- The pedestal of a drill boom runs forward in a hollow, sloping nose. This piece roofs the nose against falling rock and ties its two side plates together.
- Datum: lower front end of the side plates' sloping top edges. These rise for 420 mm at 12.5° and end at the pedestal's top plate.
- Side plates: 19 mm thick, outer faces 240 mm apart.
- A lifting lug, 19 mm thick, is fixed flat against the outer edge, its middle 140 mm up the slope. It is about 94 mm wide there and reaches 32 mm below the plate's underside. About 6 kN hangs on it when the pedestal is hoisted.
- People brush past the front.
- 30 a year.

A flat plate is enough, laid on the slope and welded to both side plates and the top plate. It is S355, 19.05 mm thick, laser cut. The thickness is set by its edge: the lifting lug lies against that, and 19 mm gives room for an upright weld at each side of the lug, besides the one along the top. Below there can be none: the lug hangs down only 12 mm off the side plate, and no torch gets in. For the same reason the side plate's own weld is run before the lug goes on. With 4 mm throats the lug's three welds have some 520 mm². A straight pull of 6 kN, 9.5 mm out from the edge, loads them to about 65 MPa, which is light.

The plate is 272 mm wide. It overhangs one side plate by 20 mm and the other, where the lug sits, by 12 mm. Both overhangs give a ledge for a fillet weld from below and throw water clear of the joint.

In length it starts 30 mm ahead of the side plates, so that their front ends are covered too, and runs 450 mm in all to the top plate. The two front corners have a 30 mm radius, as people pass there. The upper and lower edges of the front come sharp from the laser, so they are ground to a 2 mm radius, round both corners too, before the plate is welded on. The rounding ends 30 mm past the corners, as the lug's welds further up need the full edge.

The part in OpenSCAD (millimetres):

```openscad
/*
Pedestal shield. x runs up the slope from the datum, and z = 0 is the underside, on the side plates.

y is counted from the machine's middle: the side plates' outer faces lie at 560 and 800, and the lug's edge at 812.
*/

$fn = 96;

T19 = 19.05;
PEDESTAL_X = [-880, 260];
PEDESTAL_Y = [560, 800];
PEDESTAL_TOP = 1345;
SHIELD = [[-1290, 1235], [PEDESTAL_X[0], PEDESTAL_TOP - T19]];
SHIELD_EDGE = PEDESTAL_Y[1] + 12;
// The radius ground on the front's upper and lower edges, and where it ends, short of the lug
FRONT_R = 2;
FRONT_END = 30;

CORNER_R = 30;
SHIELD_START = PEDESTAL_Y[0] - 20;
SHIELD_LENGTH = norm(SHIELD[1] - SHIELD[0]);
eps = 0.01;

// The front, with its ground edges running on round the corners and along the sides
module front() {
    hull()
        for (z = [FRONT_R, T19 - FRONT_R]) {
            for (y = [SHIELD_START + CORNER_R, SHIELD_EDGE - CORNER_R])
                translate([CORNER_R - 30, y, z])
                    rotate_extrude()
                        translate([CORNER_R - FRONT_R, 0])
                            circle(r = FRONT_R);
            for (y = [SHIELD_START + FRONT_R, SHIELD_EDGE - FRONT_R])
                translate([0, y, z])
                    rotate([0, 90, 0])
                        cylinder(r = FRONT_R, h = FRONT_END + eps);
        }
}

module pedestal_shield() {
    union() {
        front();
        // The rest of the plate keeps its square edges
        translate([FRONT_END, SHIELD_START, 0])
            cube([SHIELD_LENGTH - FRONT_END, SHIELD_EDGE - SHIELD_START, T19]);
    }
}

pedestal_shield();
```
